Two sheet-metal boxes, one on each side of a milling head's slide, guard the fixed ends of hanging energy chains. This is the floor of such a box, eight a year, and the same piece should serve left and right. It rests on a post 100 mm square, whose centre is the datum.

The box is 400 mm wide. Its front sheet's inner face is 458 mm ahead of the datum, and its open rear 68 mm behind. The chain, 96 × 280 mm, hangs through the floor; its centre is 280 mm ahead and 30 mm toward the machine's middle. A channel round the chain, 292 mm wide outside, passes through too and is held by the floor. The 42 kg chain and its cables pull down with up to 800 N. Upright side sheets stand along both edges.

Since the box is welded together, its floor is a plain rectangle of 4 mm mild steel, 400 × 526 mm, laser-cut with one opening.

The opening is centred across the width. The chain reaches 78 mm from the middle, toward one side on the left box and the other on the right, so a 164 mm wide opening clears it by 4 mm on both. Its 292 mm length takes the channel, which is welded to its edges.

Between opening and post 84 mm of full-width plate remains. The load has a lever of 230 mm to the post's edge. On the plate alone that gives 800 × 230 / (400 × 4² / 6) = 172 MPa. The strips beside the opening are 236 mm wide together and see 800 × 146 / (236 × 4² / 6) = 186 MPa. Both are means over the width, and below the 235 MPa yield. But the post holds only the middle 100 mm, so the stress gathers at its front corners and can pass yield there: 100 mm of plate by itself would see 800 × 230 / (100 × 4² / 6) = 690 MPa. With the post welded on all round, the plate folds only once its whole width yields, at 235 × 400 × 4² / 4 = 376,000 Nmm, twice the load's 800 × 230 = 184,000 Nmm. The side sheets welded along both edges stiffen the floor further.

The part in build123d (millimetres):

```python
"""Chain box floor."""

from typing import NamedTuple
from build123d import *

HERE = Location()
CUT = Mode.SUBTRACT


def across(width, middle=0):
    return middle - width / 2, middle + width / 2


def inset(span, by):
    return span[0] + by, span[1] - by


class Chain(NamedTuple):
    radius: float  # of the middle line
    height: float
    width: float
    side: float
    pitch: float
    bare: float  # length without crossbars either side of a feed, where the cables leave


SHEET = 4
POST_X = 950
CYLINDER_Y = -680
CHAIN_BOX_W = 400
CHAIN_BOX_Y = (-460, 70)
LOOP = Chain(210, 96, 280, 12, 110, 0)
LOOP_X = 710
LOOP_Y = -960
LOOP_GAP = LOOP.width + SHEET + 4


def block(x, y, z, mode=Mode.ADD):
    with Locations((sum(x) / 2, sum(y) / 2, sum(z) / 2)):
        Box(abs(x[1] - x[0]), abs(y[1] - y[0]), abs(z[1] - z[0]), mode=mode)


def slab(size, at=HERE, corner=0, mode=Mode.ADD):
    """A block that stands on a frame, with round upright corners."""
    with BuildSketch(Plane(at)) as outline:
        RectangleRounded(*size[:2], corner) if corner else Rectangle(*size[:2])
    extrude(outline.sketch, size[2], mode=mode)


with BuildPart() as floor:
    block(across(CHAIN_BOX_W), inset(CHAIN_BOX_Y, SHEET / 2), (0, SHEET))
    slab((2 * (POST_X - LOOP_X - LOOP.radius) + LOOP.height + 8, LOOP_GAP + SHEET, SHEET), Pos(0, LOOP_Y - CYLINDER_Y), 4, CUT)

result = floor.part
```
